A hose mast stands on a shelf beside a robot pedestal, and this piece props the shelf. Measure from the pedestal's axis and its top face.

- Pedestal tube: 381 mm outside.
- Top flange: 490 mm across, 19.5 mm thick, flush with the top face.
- Shelf: 12 mm thick, 150 mm wide, also flush; it runs from the flange's edge to 735 mm out.
- Mast: centred 655 mm out.

Mast, boom, hoses and a full wire spool weigh about 45 kg together. The shelf is also joined to the flange, which steadies it sideways. Yearly need: 200, for indoor welding shops.

The mast's 440 N acts 464.5 mm from the tube's wall, so the root sees 204 N m. One upright plate of 12 mm S235, laser cut, carries that in its strong direction.

Its root is 220 mm deep. Bending stress there is 204,000 / (12 × 220² / 6) = 2 MPa, and the deep root spreads the pull over a long weld on the tube's wall.

The lower edge slopes up to an 18 mm deep end, 705 mm from the pedestal's axis, so the plate runs past the mast's centre. The upper edge is stepped: it lies 20 mm below the top face under the flange, and 12 mm below it under the shelf. The step stands 2 mm outside the flange's rim.

The model, in build123d:

```python
"""Mast gusset. x counts outward from the tube's wall, 190.5 mm from the pedestal's axis; y is up, and y = 0 is the top face."""

from build123d import *

PEDESTAL_D = 381
BASE_FLANGE_D = 490
BASE_FLANGE_T = 20
MAST_R = 655
BRACKET_T = 12

reach, rim = MAST_R + 50 - PEDESTAL_D / 2, (BASE_FLANGE_D - PEDESTAL_D) / 2 + 2
with BuildPart() as gusset:
    with BuildSketch():
        Polygon((0, -BASE_FLANGE_T), (0, -240), (12, -240), (reach, -30), (reach, -BRACKET_T), (rim, -BRACKET_T), (rim, -BASE_FLANGE_T), align=None)
    extrude(amount=BRACKET_T)

result = gusset.part
```
